This is the rear side wall of a balancing machine's welded headstock, a box that houses the motor and carries the spindle. Lengths run from the belt end, heights from the top of the base plate.

- The base and top plates are 460 mm long and 917 mm apart. Two end walls, 12 mm thick, meet this wall's inner face at its ends.
- A louvred panel of 392 x 290 mm cools the motor. Its middle is at 230 mm, 177 mm up, and two M5 screws hold it 136 mm above and below that.
- Hold-down bolts M16 at 80 and 380 mm are put in and tightened from this side.
- The headstock, about 270 kg, is slung through its side walls.
- Cables rise outside at 120 mm (gland M20 x 1.5) and at 200 and 280 mm (M12 x 1.5). The glands have 8 mm of thread.
- An M6 earth screw is needed near the foot.
- Hands touch the outer edges.
- 30 a year.

One opening can serve for cooling and for the hold-down bolts. It is 350 x 244 mm with corners of 15 mm radius, and begins 55 mm above the base. It spans from 55 to 405 mm, so both bolts at 80 and 380 mm are in reach. The louvred panel laps it by 21 mm at the sides and 23 mm above and below.

The opening is no safe hold for lifting. Its top edge, 299 mm up, lies some 150 mm below the headstock's centre of mass, so the headstock could turn over in a sling there, and the bare laser-cut edge would cut a textile one. So the wall has two 35 mm holes at 80 and 380 mm, 850 mm up, some 400 mm above the centre of mass. They take two 30 mm steel bars right through the box, above the spindle's housing, hung by their ends from a spreader beam, with a pinned collar outside each sling so that none can slip off. The bars need the same two 35 mm holes in the front wall, at 80 and 380 mm and 850 mm up, and these are asked of its designer.

The wall is laser cut from 8 mm S235, 460 x 917 mm, and welded into the box. At 8 mm it takes the whole thread of a cable gland, so the glands screw straight in and need no nuts inside.

The three gland holes lie 385 mm up, above the panel's top edge at 322 mm. The earth thread is at 440 mm, 65 mm up, beside the panel, where it stays accessible with the panel on.

The upright outer edges and the outer rims of the lifting holes are chamfered by 0.5 mm for the hands.

The model, in build123d:

```python
"""Head back, seen from outside.

x runs from the middle of the wall's length towards the belt end, y up from the top of the base plate, z outwards from the inner face.
LOUVRE_Z, HEAD_GLAND_Z, HEAD_SLING_Z and the second figure of HEAD_EARTH are heights above the shop floor, which lies 475 mm below the top of the base plate.
"""

from build123d import *

X = (1, 0, 0)
Y = (0, 1, 0)
Z = (0, 0, 1)
NX = (-1, 0, 0)
BOTH = (-1, 1)
CUT = Mode.SUBTRACT
EDGE_BREAK = 0.5  # on the cut edges of bed and headstock that a hand meets
BED_H = 450
HEAD_L, HEAD_H = 460, 950
HEAD_BASE = 25
HEAD_SIDE = 8
HEAD_TOP = 8
HEAD_FLOOR, HEAD_WALL_H = BED_H + HEAD_BASE, HEAD_H - HEAD_BASE - HEAD_TOP
LOUVRE_Z = 652
LOUVRE_WINDOW = (350, 244)
LOUVRE_SCREW = 136
HEAD_GLANDS, HEAD_GLAND_Z = {"motor": 120, "phase": 200, "guard": 280}, 860  # in the back wall
HEAD_EARTH = (440, 540)
HEAD_SLINGS, HEAD_SLING_Z, HEAD_SLING_D = (80, 380), 1325, 35  # for the two bars on which the headstock is slung
CAB_GLANDS = {"mains": -189, "motor": -105, "phase": 105, "guard": 147, "earth": -147}
POWER_GLAND = 20
SIGNAL_GLAND = 12
GLAND_THREAD = {name: POWER_GLAND if name in ("mains", "motor") else SIGNAL_GLAND for name in CAB_GLANDS}


def on(at, way=Z, x_dir=None):
    """A place whose z points along way."""
    return Plane(origin=at, z_dir=way, x_dir=x_dir or (Y if way in (X, NX) else X)).location


def about(width, middle=0):
    return middle - width / 2, middle + width / 2


def block(xs, ys, zs, mode=Mode.ADD):
    with Locations((min(xs), min(ys), min(zs))):
        Box(abs(xs[1] - xs[0]), abs(ys[1] - ys[0]), abs(zs[1] - zs[0]), align=Align.MIN, mode=mode)


def boss(points, way, d, length, mode=Mode.ADD):
    with Locations(*[on(p, way) for p in points]):
        Cylinder(d / 2, length, align=(Align.CENTER, Align.CENTER, Align.MIN), mode=mode)


def drill(points, way, d, depth):
    boss(points, way, d, depth, CUT)


def pad(plane, places, size, radius, length, mode=Mode.ADD):
    """Extrudes rectangles with round corners; a radius of half the width gives slots."""
    with BuildSketch(plane) as outline:
        with Locations(*places):
            if 2 * radius >= min(size):
                SlotOverall(max(size), min(size), rotation=90 * (size[1] > size[0]))
            else:
                RectangleRounded(*size, radius)
    extrude(outline.sketch, length, dir=plane.z_dir, mode=mode)


def head_wall(width, t, window=True):
    """A wall standing on y = 0, its outer face at z = t."""
    block(about(width), (0, HEAD_WALL_H), (0, t))
    if window:
        pad(Plane.XY, [(0, LOUVRE_Z - HEAD_FLOOR)], LOUVRE_WINDOW, 15, t, CUT)
        drill([(0, LOUVRE_Z - HEAD_FLOOR + s * LOUVRE_SCREW, 0) for s in BOTH], Z, 5, t)


def make_head_front():
    with BuildPart() as wall:
        head_wall(HEAD_L, HEAD_SIDE)
        upright = wall.faces().sort_by(Axis.Z)[-1].outer_wire().edges().filter_by(Axis.Y)
        chamfer(upright, EDGE_BREAK)
    return wall.part


with BuildPart() as wall:
    add(make_head_front())
    for name, x in HEAD_GLANDS.items():
        drill([(HEAD_L / 2 - x, HEAD_GLAND_Z - HEAD_FLOOR, 0)], Z, GLAND_THREAD[name], HEAD_SIDE)
    drill([(HEAD_L / 2 - HEAD_EARTH[0], HEAD_EARTH[1] - HEAD_FLOOR, 0)], Z, 6, HEAD_SIDE)
    with Locations(*[(HEAD_L / 2 - x, HEAD_SLING_Z - HEAD_FLOOR, HEAD_SIDE) for x in HEAD_SLINGS]):  # their outer rims are broken
        CounterSinkHole(HEAD_SLING_D / 2, HEAD_SLING_D / 2 + EDGE_BREAK, counter_sink_angle=90)

result = wall.part
```
